This contact joins one end of a toy's battery row to a 26 AWG lead. It sits on the flat end wall of a moulded bay.

Take the wall as y = 0 and the underside of the bay's roof as z = 0, with x = 0 on the cell's axis. The roof is 2 mm thick and has a slot of 8.1 × 1 mm against the wall, centred on x = 0. The lead is joined above the roof. The cell is a C cell, 26.2 mm across, with its axis at z −13.6. Its end lies 3.0 mm from the wall for the longest cell and 3.7 for the shortest, and it slides in from below.

There is a rib 9.4 mm to one side, and the door closes the bay at z −28. Current is up to 1.1 A. The contact must go in by hand and stay in when the toy is dropped. We need 600,000 a year.

Spring, conductor and solder tag can be one piece, so I stamp it from 0.38 mm phosphor bronze, nickel plated.

The plate is 18 × 27.5 mm and lies flat on the wall. A tongue, 6 mm wide, is cut free inside it and bent out from near the bottom, so a cell coming from below slides up along it. Its end turns back over a round heel, which can't catch the cell. The shape given here is the one with the longest cell in, its heel 3.0 mm off the wall. The free bend must be larger, and the contact force is to be tested.

An 8 mm tang goes up through the slot. Slits free a 0.8 mm prong on each side of it. Each prong gives 0.3 mm on the way in, and its barb then springs out just above the roof. The plate's shoulders stop it from below. Between the prongs a 4.8 mm tag with a 1.4 mm eye takes the lead.

The part in CadQuery (millimetres):

```python
"""End contact."""

import math
import cadquery as cq

THIN = 2
STRIP, CONTACT_W, CONTACT_H, TANG_W, TANG_BARB = 0.38, 18, 27.5, 8, 0.3
PRONG_W, PRONG_ROOT = 0.8, -7.5  # a tang's barbs stand on two prongs, which slits set free
LEAF_ROOT = 3
TONGUE_L = 14
TONGUE_W = 6
TONGUE_R = 3 * STRIP
TONGUE_ANGLE = 13.5
TOE_L, TOE_ANGLE = 1.8, 40  # the tongue's end is turned back, so that a cell slides over a round heel
TAG_H = 5.5
TAG_EYE = 5.7


def polar(r, degrees, centre=(0, 0)):
    return centre[0] + r * math.cos(math.radians(degrees)), centre[1] + r * math.sin(math.radians(degrees))


def flipped(points):
    return [(-x, z) for x, z in reversed(points)]


def tang():
    """The part above the plate: a barbed prong each side of a blade, which on an end contact is the solder tag."""
    edge, blade = TANG_W / 2, TANG_W / 2 - 2 * PRONG_W
    half = [
        (edge, -1),
        (edge, THIN + 0.05),
        (edge + TANG_BARB + 0.05, THIN + 0.05),
        (edge - 0.3, THIN + 2),
        (blade, THIN + 2),
        (blade, THIN + TAG_H),
    ]
    body = cq.Workplane("XZ").polyline(half + flipped(half)).close().extrude(-STRIP)
    return body.edges("|Y").edges(">Z").fillet(1)


def prong_slits(x, top):
    """A pair of slits, centred on x and -x."""
    middle = (PRONG_ROOT + top) / 2
    return (
        cq.Workplane("XZ")
        .pushPoints([(x, middle), (-x, middle)])
        .rect(PRONG_W, top - PRONG_ROOT)
        .extrude(-STRIP)
        .edges("|Y")
        .fillet(0.3)
    )


def tongue_window(root):
    """The opening round the tongue, with a relief each side of its root."""
    a, b = TONGUE_W / 2, TONGUE_W / 2 + 1
    half = [(a, root), (a, root - 0.5), (b, root - 0.5), (b, root + TONGUE_L + 1)]
    body = cq.Workplane("XZ").polyline(half + flipped(half)).close().extrude(-STRIP)
    return body.edges("|Y").edges(">Z").fillet(1)


root, radius = LEAF_ROOT - CONTACT_H, TONGUE_R

plate = (
    cq.Workplane("XZ")
    .moveTo(0, -CONTACT_H / 2)
    .rect(CONTACT_W, CONTACT_H)
    .extrude(-STRIP)
    .edges("|Y")
    .fillet(1)
    .union(tang())
    .cut(prong_slits(TANG_W / 2 - 1.5 * PRONG_W, THIN + 2.5))
    .cut(prong_slits(TANG_W / 2 + 0.5 * PRONG_W, 0.5))
    .cut(tongue_window(root))
    .cut(cq.Workplane("XZ").moveTo(0, TAG_EYE).circle(0.7).extrude(-STRIP))  # solder eye
)

centre = (radius + STRIP, root)
straight = TONGUE_L - TOE_L - math.radians(TONGUE_ANGLE + TOE_ANGLE) * (radius + 0.43 * STRIP)
arcs = [[polar(r, 180 - TONGUE_ANGLE * k / 2, centre) for k in range(3)] for r in (radius, radius + STRIP)]
heel = polar(radius, 180 - TONGUE_ANGLE, polar(straight, 90 - TONGUE_ANGLE, arcs[1][2]))
heels = [[polar(r, TOE_ANGLE * k / 2 - TONGUE_ANGLE, heel) for k in range(3)] for r in (radius + STRIP, radius)]
toes = [polar(TOE_L, 90 - TONGUE_ANGLE + TOE_ANGLE, turn[2]) for turn in heels]

# a tongue
blade = (
    cq.Workplane("YZ")
    .moveTo(*arcs[0][0])
    .threePointArc(arcs[0][1], arcs[0][2])
    .lineTo(*heels[0][0])
    .threePointArc(heels[0][1], heels[0][2])
    .lineTo(*toes[0])
    .lineTo(*toes[1])
    .lineTo(*heels[1][2])
    .threePointArc(heels[1][1], heels[1][0])
    .lineTo(*arcs[1][2])
    .threePointArc(arcs[1][1], arcs[1][0])
    .close()
    .extrude(TONGUE_W / 2, both=True)
)

result = plate.union(blade)
```
